- Core of a small servo: motor below, gears above. Datum: middle of the servo's underside; axes at y = 0; mm.
- Outline 40.5 × 21, between cover (z 4.2) and top case (z 13; opening 38.8 × 18.6, corners cut 5.7).
- Motor, x −7.5: Ø16, top z 12.7, 3.9 W; two M1.6 countersunk screws, radius 5.4, 60° off x. Pinion Ø3.84 to z 15.45.
- Ø3 bushes, 90 N: x 0.6, flange on z 14.1; x −8.4, on z 18.4.
- Gear 1, x 0.6: Ø13.6, z 14.3–15.3, enters sideways. Gear 2, x −8.4: 6.6 bore round its seat, from z 15.65.
- Output, x 11.1: bearing bore 6, z 15.65–18.65, 140 N; stop lug radius 5.8, 1.2 wide, 20° long between the centres of its round ends, down to z 14.35, ±90°.
- Sensor below it: 9.6 square, top z 12.3, neck Ø4.5 × 2.5, shaft Ø3; M1.6 screw x 4.2.
- Board: z 5.1–5.9. Cover's lip below it: 18.5 wide, x −19.35 to 16.4, up to z 5.
- Lead, at the +x end: rubber neck 5.8 × 3.5 round 1.4 mm cores, centred on z 2.85, in a notch shared with the cover; its keeper bears on the wall's inner face, x 18.55.
- M2 screws on 36 × 16.5; Ø3 sleeves at (18, −8.25), (−18, 8.25).
- 1,500 a year.

This piece holds the lower end of every gear axis and takes the motor's heat, so it is one block of 6061-T6, milled from above and below. The motor fits a 16.02 mm bore for 6.8 mm of its length, and a 1.4 mm deck above takes its screws.

Gear 2's bush stands over the motor pinion. A 6 mm pedestal carries it, hollowed to 4.4 mm for the pinion and undercut to z 15.65 so that gear 1 can slide beneath. It clears gear 2's bore by 0.3 mm all round.

The output bearing rides on a post with a 3.3 mm bore, through which the sensor's shaft rises. A raised pad round the post holds the stop groove, 1.6 mm wide; at 0.94 N·m the lug presses its end with 0.94 / 0.0058 = 162 N.

The deck stands 1.1 mm above the upper seam and enters the top case with 0.1 mm of clearance all round, which steps the joint against dust. The sleeves do the aligning.

The part in build123d (millimetres):

```python
"""Middle case."""

import math
from collections import namedtuple
from build123d import *

LENGTH, WIDTH, CORNER_R = 40.5, 21, 1
LOWER_SEAM = 4.2
UPPER_SEAM = 13
SEAM_CHAMFER = 0.2
SCREW_X = 36
SCREW_Y = 16.5
SCREW_CLEAR = 2.2
SLIP = 0.02
SEAT_PLAY = 0.005
LEAD_IN, EDGE = 0.3, 0.15  # chamfers of the deck, motor bore and post, and of the small bores
Gear = namedtuple("Gear", "module teeth shift")
MOTOR_PINION, WHEEL_1 = Gear(0.3, 10, 0.4), Gear(0.3, 44, -0.4)
PINION_2, WHEEL_3 = Gear(0.4, 12, 0.3), Gear(0.4, 33, -0.3)
PINION_3, OUTPUT_WHEEL = Gear(0.5, 11, 0.35), Gear(0.5, 31, -0.35)
FACE_1 = 1
GEAR_GAP = 0.35
OUTPUT_GAP = 0.25
BUSH_D = 3
BUSH_L = 1.3
FLANGE_T = 0.4
NEST_H = 0.2


def polar(r, degrees):
    return r * math.cos(math.radians(degrees)), r * math.sin(math.radians(degrees))


def centres(pinion, wheel):
    return pinion.module * (pinion.teeth + wheel.teeth) / 2


def tip_d(gear):
    return gear.module * (gear.teeth + 2 + 2 * gear.shift)


OUTPUT_X = 11.1
MIDDLE_X = OUTPUT_X - centres(PINION_3, OUTPUT_WHEEL)
FAR_X = MIDDLE_X - centres(PINION_2, WHEEL_3)
MOTOR_X = MIDDLE_X - centres(MOTOR_PINION, WHEEL_1)
DECK = 14.1  # top of the gear deck
PINION_1_Z = DECK + FLANGE_T
WHEEL_1_Z = PINION_1_Z - NEST_H
WHEEL_2_Z = WHEEL_1_Z + FACE_1 + GEAR_GAP
PEDESTAL_D, PEDESTAL_TOP, PINION_ROOM = 6, 18.4, 4.4  # the seat of gear 2 bridges the motor pinion
LANE_FROM, LANE_TO = MIDDLE_X - tip_d(WHEEL_1) / 2 - OUTPUT_GAP, 8.05
Bearing = namedtuple("Bearing", "bore outside width land")
LARGE = Bearing(6, 10, 3, 7.2)
OUTPUT_JOURNAL = LARGE.bore - SEAT_PLAY
LOWER_Z = WHEEL_2_Z
POST_TOP = LOWER_Z + LARGE.width
SHAFT_D = 6.8
POST_BORE = 3.3
STOP_ANGLE = 90
STOP_R = 5.8
STOP_W = 1.2
STOP_ARC = 20
PAD_D, PAD_TOP, GROOVE_W = 14.8, LOWER_Z - OUTPUT_GAP, 1.6  # the lug's groove
ROOM_L, ROOM_W, ROOM_CUT, ROOM_R = 38.8, 18.6, 5.4, 2.5  # eight-sided, to pass the screws
GEAR_ROOM_CUT = 5.7  # leaves a wall round the dowel sleeves
DOWEL_D = 3
DOWEL_DOWN = 2
SPIGOT_PLAY = 0.1
LIP_INSET = 0.85
LEAD_WALL = ROOM_L / 2 - LIP_INSET  # inner face of cover and middle case at the lead's end
LEDGE, BAY_TOP, BAY_R, MOTOR_WALL = 0.6, 11.3, 1.9, 0.9  # the bay over the board
SEAT_EXTRA = 0.5
MOTOR_Z = 1
MOTOR_D = 16
MOTOR_L = 11.7
MOTOR_FACE = MOTOR_Z + MOTOR_L
SLOTS = 6
SMALL_D = 1.6
SMALL_CLEAR = 1.8
MOTOR_SCREW_R = 5.4
MOTOR_SCREW_ANGLE = 360 / SLOTS
SINK_D = 3.6
POT_W = 9.6
POT_R = 1.6
POT_TOP = 12.3
POT_PLAY = 0.1
POT_BUSH_D = 4.5
POT_BUSH_L = 2.5
EAR_X = -6.9
BOARD_T = 0.8
BOARD_Z = 5.1
LEDGE_Z = BOARD_Z + BOARD_T
LEAD_Z = 2.85
NECK_W = 5.8
NOTCH_H = 3.1  # closing the case squeezes the neck's rubber by a fifth, onto the lead
OUTPUT, MIDDLE, FAR, MOTOR = (OUTPUT_X, 0), (MIDDLE_X, 0), (FAR_X, 0), (MOTOR_X, 0)
POT_SCREW = (OUTPUT_X + EAR_X, 0)
SCREWS = [(i * SCREW_X / 2, j * SCREW_Y / 2) for i, j in ((-1, -1), (1, -1), (1, 1), (-1, 1))]
DOWELS = SCREWS[1::2]
CAN_HOLES = [polar(j * MOTOR_SCREW_R, MOTOR_SCREW_ANGLE) for j in (-1, 1)]
MOTOR_SCREWS = [(MOTOR_X + x, y) for x, y in CAN_HOLES]
UPRIGHT = (Align.CENTER, Align.CENTER, Align.MIN)


def peg(d, z0, z1, *spots, mode=Mode.ADD):
    with Locations(*[(x, y, z0) for x, y in spots or [(0, 0)]]):
        Cylinder(d / 2, z1 - z0, align=UPRIGHT, mode=mode)


def bore(d, z0, z1, *spots):
    peg(d, z0, z1, *spots, mode=Mode.SUBTRACT)


def layer(sketch, z0, z1, mode=Mode.ADD, taper=0):
    extrude(Pos(Z=z0) * sketch, amount=z1 - z0, dir=(0, 0, 1), mode=mode, taper=taper)


def pocket(sketch, z0, z1):
    layer(sketch, z0, z1, Mode.SUBTRACT)


def rims(piece, d, *heights):
    """The circular edges of that diameter at those heights."""
    return [e for e in piece.edges().filter_by(GeomType.CIRCLE)
            if abs(e.radius - d / 2) < 1e-4 and any(abs(e.arc_center.Z - z) < 1e-4 for z in heights)]


def border(piece, z):
    """The outer edges of the widest flat face at that height."""
    level = [f for f in piece.faces().filter_by(Plane.XY) if abs(f.center().Z - z) < 1e-4]
    return max(level, key=lambda f: f.bounding_box().diagonal).outer_wire().edges()


def case_plan():
    with BuildSketch() as plan:
        RectangleRounded(LENGTH, WIDTH, CORNER_R)
    return plan.sketch


def room_plan(inset=0, cut=ROOM_CUT, end=None):
    with BuildSketch() as plan:
        Rectangle(ROOM_L, ROOM_W)
        chamfer(plan.vertices(), cut)
        if end:
            split(bisect_by=Plane.YZ.offset(end), keep=Keep.BOTTOM)
        fillet(plan.vertices(), ROOM_R)
        if inset:
            offset(amount=-inset)
    return plan.sketch


def gear_room_plan(inset=0):
    return room_plan(inset, GEAR_ROOM_CUT)


def recess_plan(inset=0):
    return room_plan(inset, end=LEAD_WALL)


def beside_motor(inset, gap, start):
    """The part of the room that lies between the motor and the lead."""
    room = recess_plan(inset)
    with BuildSketch() as plan:
        add(room)
        with Locations(MOTOR):
            Circle(MOTOR_D / 2 + gap, mode=Mode.SUBTRACT)
        with Locations((start, 0)):
            Rectangle(LENGTH, WIDTH, align=(Align.MAX, Align.CENTER), mode=Mode.SUBTRACT)
    return plan.sketch


def bay_plan():
    room = beside_motor(LEDGE, MOTOR_WALL, MOTOR_X)
    with BuildSketch() as plan:
        add(room)
        fillet(plan.vertices().group_by(Axis.X)[0], BAY_R)
    return plan.sketch


def pad_plan(d=PAD_D):
    """A round about the output, less the lane of gear 1."""
    with BuildSketch() as plan:
        with Locations(OUTPUT):
            Circle(d / 2)
        split(bisect_by=Plane.YZ.offset(LANE_TO))
    return plan.sketch


def stop_arc(reach, width):
    with BuildSketch() as plan:
        with BuildLine(mode=Mode.PRIVATE) as way:
            CenterArc((0, 0), STOP_R, -reach, 2 * reach)
        SlotArc(way.edges()[0], width)
    return plan.sketch


def groove_plan():
    return Pos(*OUTPUT) * stop_arc(STOP_ANGLE + STOP_ARC / 2 - math.degrees((GROOVE_W - STOP_W) / 2 / STOP_R), GROOVE_W)


def pot_plan(play=0):
    with BuildSketch() as plan:
        RectangleRounded(POT_W + play, POT_W + play, POT_R + play / 2)
    return plan.sketch


with BuildPart() as case:
    layer(case_plan(), LOWER_SEAM, UPPER_SEAM)
    chamfer(border(case, LOWER_SEAM) + border(case, UPPER_SEAM), SEAM_CHAMFER)
    # the gear deck is the spigot of the top case
    layer(gear_room_plan(SPIGOT_PLAY), UPPER_SEAM, DECK)
    chamfer(border(case, DECK), LEAD_IN)
    # seat of gear 2, undercut for gear 1
    peg(PEDESTAL_D, DECK, PEDESTAL_TOP, FAR)
    with Locations((LANE_FROM, 0, DECK)):
        Box(PEDESTAL_D, WIDTH, WHEEL_2_Z - DECK, align=(Align.MIN, Align.CENTER, Align.MIN), mode=Mode.SUBTRACT)
    bore(BUSH_D, PEDESTAL_TOP - BUSH_L - SEAT_EXTRA, PEDESTAL_TOP, FAR)
    # stop groove and bearing post
    layer(pad_plan(), DECK, PAD_TOP)
    pocket(groove_plan(), DECK, PAD_TOP)
    layer(pad_plan(SHAFT_D), PAD_TOP, LOWER_Z)
    peg(OUTPUT_JOURNAL, LOWER_Z, POST_TOP, OUTPUT)
    # from below: recess for cover and board, bay, motor seat, potentiometer seat
    pocket(recess_plan(), LOWER_SEAM, LEDGE_Z)
    pocket(bay_plan(), LEDGE_Z, BAY_TOP)
    bore(MOTOR_D + SLIP, LEDGE_Z, MOTOR_FACE, MOTOR)
    bore(PINION_ROOM, MOTOR_FACE, WHEEL_2_Z, MOTOR)
    pocket(Pos(*OUTPUT) * pot_plan(POT_PLAY), BAY_TOP, POT_TOP)
    bore(POT_BUSH_D, POT_TOP, POT_TOP + POT_BUSH_L + SEAT_EXTRA, OUTPUT)
    bore(POST_BORE, POT_TOP, POST_TOP, OUTPUT)
    bore(BUSH_D, DECK - BUSH_L - SEAT_EXTRA, DECK, MIDDLE)
    bore(SMALL_D, BAY_TOP, DECK, POT_SCREW)
    bore(SCREW_CLEAR, LOWER_SEAM, UPPER_SEAM, *SCREWS)
    bore(DOWEL_D, UPPER_SEAM - DOWEL_DOWN - SEAT_EXTRA, UPPER_SEAM, *DOWELS)
    with Locations(*[(*spot, DECK) for spot in MOTOR_SCREWS]):
        CounterSinkHole(SMALL_CLEAR / 2, SINK_D / 2, DECK - MOTOR_FACE, 90)
    with Locations((LENGTH / 2, 0, LEAD_Z)):
        Box(NECK_W, NECK_W, NOTCH_H, mode=Mode.SUBTRACT)
    chamfer(rims(case, MOTOR_D + SLIP, LEDGE_Z), LEAD_IN)
    chamfer(rims(case, OUTPUT_JOURNAL, POST_TOP), LEAD_IN)
    chamfer(rims(case, BUSH_D, DECK, PEDESTAL_TOP) + rims(case, DOWEL_D, UPPER_SEAM) + rims(case, POT_BUSH_D, POT_TOP), EDGE)

result = case.part
```
